The lowest plate of a mobile jib joins castors, column and drive bracket, and serves as ballast. Datum: column axis, x right, y rearward, z from the underside.

- Castors below, M8: centres (±378, −340), holes 60 in x by 80 in y; centres (±445, 465), holes 80 by 60.
- Column bolts from above: M16 at (±215, ±187), 4.1 kN pull each.
- Drive bracket: two level M8 bolts enter the rear edge at x = 302 and 418, z = 10; 3.4 kN pull each.
- A skirt surrounds it: inner faces at y = −404 and 524, half width 424 in front, 513 behind.
- Lines must stay reachable from below at (0, 0), 70 across; (−77, 294 to 360); (−20, 290 to 325); (390, 247).
- At least 100 kg, indoors. 60 a year.

The plate has to be heavy and hold threads, so it is plain S235, 20 mm thick, cut by laser. It follows the skirt 2 mm inside it and weighs about 112 kg.

Twenty millimetres gives the M16 bolts 1.25 diameters of thread, so no nuts are needed underneath. It also leaves 6 mm of steel above and below the M8 threads in the rear edge. Those are blind, 14 mm deep, and end clear of the castor holes.

One window serves all the lines: 220 mm wide round the column axis, with a 65 mm arm out to x = 430 for the hose. The arm is mirrored on the left, which keeps the weight centred. It passes 30 mm behind the rear column bolts. The window's corners have 20 mm radii.

The holes are drilled and tapped in a jig, and the threads are masked when the plate is coated.

CAD program (CadQuery, mm):

```python
"""Sole plate."""

import math
import cadquery as cq

PITCH = {3: 0.5, 4: 0.7, 5: 0.8, 6: 1, 8: 1.25, 10: 1.5, 12: 1.75, 16: 2}


def four(dx, dy, centre=(0, 0)):
    return [(centre[0] + i * dx, centre[1] + j * dy) for i in (-1, 1) for j in (-1, 1)]


DECK_Z = 306
DECK_T = 6
FRONT_Y, REAR_Y, FRONT_HALF, REAR_HALF = -410, 530, 430, 520
BALLAST_T = 20
BALLAST_COUNT = 4
SOLE_INSET = 8
SOLE_Z = DECK_Z - DECK_T - (BALLAST_COUNT + 1) * BALLAST_T
CABLE_WAY = [(110, -100), (110, 225), (430, 225), (430, 290), (110, 290), (110, 385)]  # right half of the ballast's window
FRONT_CASTORS = [(-378, -340), (378, -340)]  # their plates stay 6 clear of the skirts
REAR_CASTORS = [(-445, 465), (445, 465)]
CASTOR_PITCH = (30, 40)
CASTOR_TAPS = [p for c in FRONT_CASTORS for p in four(*CASTOR_PITCH, c)] + [p for c in REAR_CASTORS for p in four(*CASTOR_PITCH[::-1], c)]
FOOT_TAPS = four(215, 187)
STEER_AT = (360, 700)
BACK_Z = 242
BACK_X, BACK_RISE = [STEER_AT[0] + i * 58 for i in (-1, 1)], 32
SOLE_TAPS = [(x, BACK_Z - BACK_RISE - SOLE_Z) for x in BACK_X]  # the wheel's moment pulls on these, 3.4 kN each


def core(d, depth):
    """Diameter and depth of the drilled hole under a thread."""
    return round((d - PITCH[d]) * 10 + 0.01) / 10, depth + 2 * PITCH[d]


def deck_corners(inset):
    splay = (REAR_HALF - FRONT_HALF) / (REAR_Y - FRONT_Y)
    half = lambda y: FRONT_HALF + splay * (y - FRONT_Y) - inset * math.hypot(1, splay)
    front, rear = FRONT_Y + inset, REAR_Y - inset
    return [(-half(front), front), (half(front), front), (half(rear), rear), (-half(rear), rear)]


def ballast(inset):
    window = (
        cq.Workplane("XY")
        .polyline(CABLE_WAY + [(-x, y) for x, y in CABLE_WAY[::-1]])
        .close()
        .extrude(BALLAST_T)
        .edges("|Z")
        .fillet(20)
    )
    return (
        cq.Workplane("XY")
        .polyline(deck_corners(inset))
        .close()
        .extrude(BALLAST_T)
        .edges("|Z")
        .fillet(10)
        .cut(window)
    )


plate = (
    ballast(SOLE_INSET)
    .faces(">Z")
    .workplane(origin=(0, 0, 0))
    .pushPoints(FOOT_TAPS)
    .hole(16)
    .faces(">Z")
    .workplane(origin=(0, 0, 0))
    .pushPoints(CASTOR_TAPS)
    .hole(8)
)

rear = cq.Workplane("XZ", origin=(0, REAR_Y - SOLE_INSET, 0)).pushPoints(SOLE_TAPS)
core_d, core_depth = core(8, 14)
plate = plate.cut(rear.circle(8 / 2).extrude(14)).cut(rear.circle(core_d / 2).extrude(core_depth))

result = plate
```
